Fingers and chips must be kept out of a short belt drive on top of an engraver's carriage. Positions are from the driven screw's axis, rearward; heights are from the plate below.

- Two pulleys, 16 mm across, turn at 0 and 40. The rear one reaches height 21.
- At 0 a hand knob, 25 mm across, rises from height 20.5 and must stay outside to be turned.
- A bearing housing round the screw, 27 mm across and 4.5 high, has bolts at ±18.5 sideways. Their heads are 7 mm across and lie between heights 4.5 and 8.5.
- Motor screws at 24.5 and 55.5, ±15.5 sideways, stand 3.5 high and shift 1.5 mm either way when the belt is tightened.
- The plate offers two 3 mm holes at 40, ±14.5 sideways, and an M3 thread at 60.5.
- A plug moves up and down ahead of the screw, no nearer to its axis than 28 mm.
- It comes off with one screw for belt changes. No load beyond handling.
- 400 a year.

At 400 a year a mould doesn't pay for a cover with no load, so I print it in PETG. It is a hood with round ends, 73 x 33 mm, with 2 mm walls. It prints upside down on its 3 mm roof, where a 2 mm chamfer needs no support. Only the screw's ear does.

Three feet stand on the plate, and between them the rim hangs 0.3 mm over it. A rim at height 4.5 would pass above the motor screws and be simpler, but its slit, though too low for a finger, would let chips in. So the walls go down, and bulge out to 21.5 mm sideways round the two front motor screws. That leaves 0.5 mm beside their 7 mm washers at either end of their shift. The bulges' tops slope at 45 degrees, so they print without support. The walls break off only from -11 to 9, where the bearing housing's ears fill the gap. The plate also has two 8 mm windows at 13.5, ±17 sideways, which would reach 1.5 mm inside 2 mm walls, so the walls are 4 mm thick there. The roof's underside is at height 22, 1 mm over the rear pulley, and a 27 mm hole lets the knob through with 1 mm all round.

The bearing's bolt heads fall in the line of the side walls. A notch 7.6 mm wide, cut square through each wall, clears them. It ends 4.3 mm above the housing's ears, 0.3 mm over the head; at 6 mm it would leave 2 mm open over each head and let chips in. No way in is now wider than the 1 mm round the knob, so only finer dust gets through.

Two 2.7 mm pegs drop into the plate's holes and place the cover. One M3 screw through the rear ear holds it, so belt changes start with a single screw.

The part in build123d (millimetres):

```python
"""Belt cover. Open below; z = 0 is level with the top of the bearing housing's ears, the Z screw's axis on the origin."""

from build123d import *

CLEAR = {3: 3.4, 4: 4.5, 5: 5.5}
LEAD_IN = 0.5
Z_SCREW_X = -18
BELT_CENTRES = 40
COVER_R, COVER_H, COVER_WALL, COVER_EDGE = 16.5, 20.5, 2, 2
COVER_KNOB_HOLE = 27
COVER_NOTCH = (7.6, 4.3)  # width, height; it passes the head of a flange bearing's bolt
COVER_GAP = 0.3  # under the rim, over the plate and over the bearing housing's ears
COVER_BREAK = (-11, 9)  # here the walls stop above the housing's ears
COVER_ROOM = (24.5, 11, 19.5)  # for a front motor screw's washer and its shift: place, length, reach sideways
COVER_PAD = (13.5, 8)  # place, length; the walls are twice as thick over the plate's windows
COVER_FOOT = (12, 5)
PEG_D, PEG_PLAY, PEG_L, PEG_Y = 3, 0.3, 3.6, 14.5
COVER_EAR, COVER_SCREW_X = (7, 10), 42.5  # the ear behind the cover and its screw
UNIT_BOLTS = 37
UNIT_T = 4.5
LOW = (Align.CENTER, Align.CENTER, Align.MIN)
HIGH = (Align.CENTER, Align.CENTER, Align.MAX)
SIDES = (-1, 1)

middle, rear = (BELT_CENTRES / 2, 0), BELT_CENTRES + COVER_R
rim = COVER_GAP - UNIT_T
bulge, root = COVER_ROOM[2] + COVER_WALL, COVER_R - COVER_WALL / 2  # the bulges' outer face, and the middle of the wall
with BuildPart() as cover:
    with BuildSketch(Plane.XY.offset(rim)):
        with Locations(middle):
            SlotCenterToCenter(BELT_CENTRES, 2 * COVER_R)
    extrude(amount=COVER_H - rim)
    chamfer(cover.edges().group_by(Axis.Z)[-1], COVER_EDGE)
    with BuildSketch(Plane.YZ.offset(COVER_ROOM[0])):  # both bulges; their tops slope at 45 degrees, to print without support
        Polygon((-bulge, rim), (bulge, rim), (bulge, 0), (root, bulge - root), (-root, bulge - root), (-bulge, 0), align=None)
    extrude(amount=COVER_ROOM[1] / 2 + COVER_WALL, both=True)
    with BuildSketch(Plane.XY.offset(rim)):
        with Locations(middle):
            SlotCenterToCenter(BELT_CENTRES, 2 * (COVER_R - COVER_WALL))
        with Locations(*[(COVER_PAD[0], s * (COVER_R - COVER_WALL)) for s in SIDES]):
            Rectangle(COVER_PAD[1], 2 * COVER_WALL, mode=Mode.SUBTRACT)
    extrude(amount=COVER_H - COVER_WALL - COVER_EDGE / 2 - rim, mode=Mode.SUBTRACT)
    with Locations((COVER_ROOM[0], 0, rim)):  # room for the front motor screws
        Box(COVER_ROOM[1], 2 * COVER_ROOM[2], -rim, align=LOW, mode=Mode.SUBTRACT)
    with Locations((sum(COVER_BREAK) / 2, 0, rim)):  # room for the housing's ears
        Box(COVER_BREAK[1] - COVER_BREAK[0], UNIT_BOLTS, UNIT_T, align=LOW, mode=Mode.SUBTRACT)
    Hole(COVER_KNOB_HOLE / 2)
    Box(COVER_NOTCH[0], UNIT_BOLTS, COVER_NOTCH[1], align=LOW, mode=Mode.SUBTRACT)  # square through both side walls
    with BuildSketch(Plane.XY.offset(-UNIT_T)):  # three feet stand on the top plate
        with Locations(*[(BELT_CENTRES - COVER_FOOT[0] / 4, s * (COVER_R - COVER_FOOT[1] / 2)) for s in SIDES]):
            Rectangle(*COVER_FOOT)
        with Locations((rear, 0)):
            Rectangle(2 * COVER_FOOT[1], COVER_FOOT[0])
        with Locations(middle):
            SlotCenterToCenter(BELT_CENTRES, 2 * COVER_R, mode=Mode.INTERSECT)
    extrude(amount=UNIT_T + COVER_H - COVER_EDGE)
    with BuildSketch(Plane.XY.offset(-UNIT_T)) as ear:
        with Locations((rear + COVER_EAR[0], 0)):
            Rectangle(COVER_EAR[0] + COVER_WALL, COVER_EAR[1], align=(Align.MAX, Align.CENTER))
        fillet(ear.vertices().group_by(Axis.X)[-1], COVER_EDGE)
        with Locations((COVER_SCREW_X - Z_SCREW_X, 0)):
            Circle(CLEAR[3] / 2, mode=Mode.SUBTRACT)
    extrude(amount=UNIT_T)
    with Locations(*[(BELT_CENTRES, s * PEG_Y, -UNIT_T) for s in SIDES]):
        Cylinder((PEG_D - PEG_PLAY) / 2, PEG_L, align=HIGH)
    chamfer(cover.edges().group_by(Axis.Z)[0], LEAD_IN)

result = cover.part
```
